A small board with two lithium cells keeps the position encoders of a robot alive. It must come out for a cell change without opening the rest of the connector panel, so it rides on a lid. That lid is your part; 300 a year.

Everything is centred on the panel's opening, which is 80 × 108 mm. Around it the panel has four M4 threads on 90 × 118 mm. A 1 mm rubber gasket lies between lid and panel. The board is 76 × 104 mm with holes on 66 × 94 mm. It stands on four 10 mm spacers, each with an M3 stud 4 mm long.

On one side a pipe fitting begins 60 mm from the centre. Screw heads begin 80 mm above and below it. The load is only the board's own weight. Dust must stay out.

The lid has two jobs: press a gasket evenly, and hold four studs without anything standing out in front. A flat plate does both. I take 4 mm S235, laser-cut, with the four M3 holes tapped through in a jig. The 4 mm stud then ends flush with the outer face and has eight turns of thread.

The lid is 104 × 132 mm with 6 mm corners. That overlaps the opening by 12 mm all round, which gives the gasket a broad land, and stays 8 mm short of the pipe fitting. The 4.5 mm screw holes lie in this land, with 6 mm of gasket between hole and opening. A narrower land would bring the holes too near an edge.

Powder coat protects it. With the four M4 screws out, lid, gasket and board come away together.

CAD program (CadQuery, mm):

```python
"""Battery lid."""

import cadquery as cq

PLATE_T = 4
BOARD_W = 76
BOARD_L = 104
CLEAR = {4: 4.5}

result = (
    cq.Workplane("XY")
    .rect(104, 132)
    .extrude(PLATE_T)
    .edges("|Z")
    .fillet(6)  # the board comes out on its lid, with the plugs left in
    # lid screws
    .faces(">Z")
    .workplane(origin=(0, 0, PLATE_T))
    .rarray(90, 118, 2, 2)
    .hole(CLEAR[4])
    # board standoffs
    .faces(">Z")
    .workplane(origin=(0, 0, PLATE_T))
    .rarray(BOARD_W - 10, BOARD_L - 10, 2, 2)
    .hole(3)
)
```
